The upright posts of a welded machine frame are square steel tubes, 40 x 40 mm with a 2 mm wall and 3 mm outer corners, and their tops are open. Each needs a closure that ends flush with the tube's sides and gives the clear roof sheet above a flat seat. One M5 screw comes down on the post's axis through the roof, which is 3 or 5 mm thick, and must hold when someone pushes the roof with 100 N. The machine stands indoors and the frame is coated as one piece. Forty are needed a year.

The piece has to be both a lid and a nut, so it is a plain square plate, welded to the tube's end. It is cut by laser from S235, the grade that welds readily to steel tube, and follows the tube's outline: 40 x 40 mm with 3 mm corners.

The thickness comes from the thread. The tube's 2 mm wall would give M5 only 2.5 turns. At 5 mm the cap gives 5/0.8, about six turns, or one screw diameter, which is ample for 100 N. The M5 hole goes right through on the centre, so a long screw simply runs on into the hollow post and one cap suits both roof thicknesses. The hole is drilled and tapped before welding, and the coating follows with the frame; a plug keeps the paint out of the thread, which would otherwise not take its screw.

The part in build123d (millimetres):

```python
"""Post cap."""

import math
from collections import namedtuple
from functools import cache
from build123d import *

UP = (0, 0, 1)
DOWN = (0, 0, -1)
TUBE, TUBE_R = 40, 3
CAP_T = 5
DOWEL_FLOAT = 1
PITCH = {3: 0.5, 4: 0.7, 5: 0.8, 6: 1, 8: 1.25, 10: 1.5, 12: 1.75}
Bore = namedtuple("Bore", "kind at way d depth through pitch head sunk along", defaults=(True, 0, 0, 0, None))


def tapped(at, way, m, depth, through=True, pitch=None):
    return Bore("tapped", at, way, m, depth, through, pitch or PITCH[m])


def pilot(hole):
    """Diameter and full depth of the drilled hole under a thread, a reamed seat or a slot."""
    if hole.kind == "tapped":
        return round(hole.d - hole.pitch + 0.001, 1), hole.depth + 3 * hole.pitch
    if hole.kind in ("reamed", "slot"):
        return round(hole.d) - 0.2, hole.depth + 1.5
    return hole.d, hole.depth


def facing(at, way=UP, across=None):
    return Location(Plane(origin=at, z_dir=way, x_dir=across))


def boss(at, way, d, length, mode=Mode.ADD):
    with Locations(facing(at, way)):
        Cylinder(d / 2, length, align=(Align.CENTER, Align.CENTER, Align.MIN), mode=mode)


def bore(at, way, d, length):
    boss(at, way, d, length, Mode.SUBTRACT)


def drill(holes):
    for hole in holes:
        if hole.kind == "slot":
            with BuildSketch(Plane(origin=hole.at, x_dir=hole.along, z_dir=hole.way)) as slot:
                SlotCenterToCenter(2 * DOWEL_FLOAT, hole.d)
            extrude(slot.sketch, hole.depth, mode=Mode.SUBTRACT)
        else:
            bore(hole.at, hole.way, hole.d, hole.depth)
        if hole.sunk:
            bore(hole.at, hole.way, hole.head, hole.sunk)
        elif hole.head:
            with Locations(facing(hole.at, hole.way)):
                Cone(hole.head / 2, hole.d / 2, (hole.head - hole.d) / 2, align=(Align.CENTER, Align.CENTER, Align.MIN), mode=Mode.SUBTRACT)
        if not hole.through:
            d, depth = pilot(hole)
            bore(hole.at, hole.way, d, depth)
            with Locations(facing(Vector(hole.at) + Vector(hole.way) * depth, hole.way)):
                Cone(d / 2, 0, d / 2 / math.tan(math.radians(59)), align=(Align.CENTER, Align.CENTER, Align.MIN), mode=Mode.SUBTRACT)


CAP_HOLES = [tapped((0, 0, CAP_T), DOWN, 5, CAP_T)]  # takes a roof screw


@cache
def make_post_cap():
    with BuildPart() as cap:
        with BuildSketch():
            RectangleRounded(TUBE, TUBE, TUBE_R)
        extrude(amount=CAP_T)
        drill(CAP_HOLES)
    return cap.part


result = make_post_cap()
```
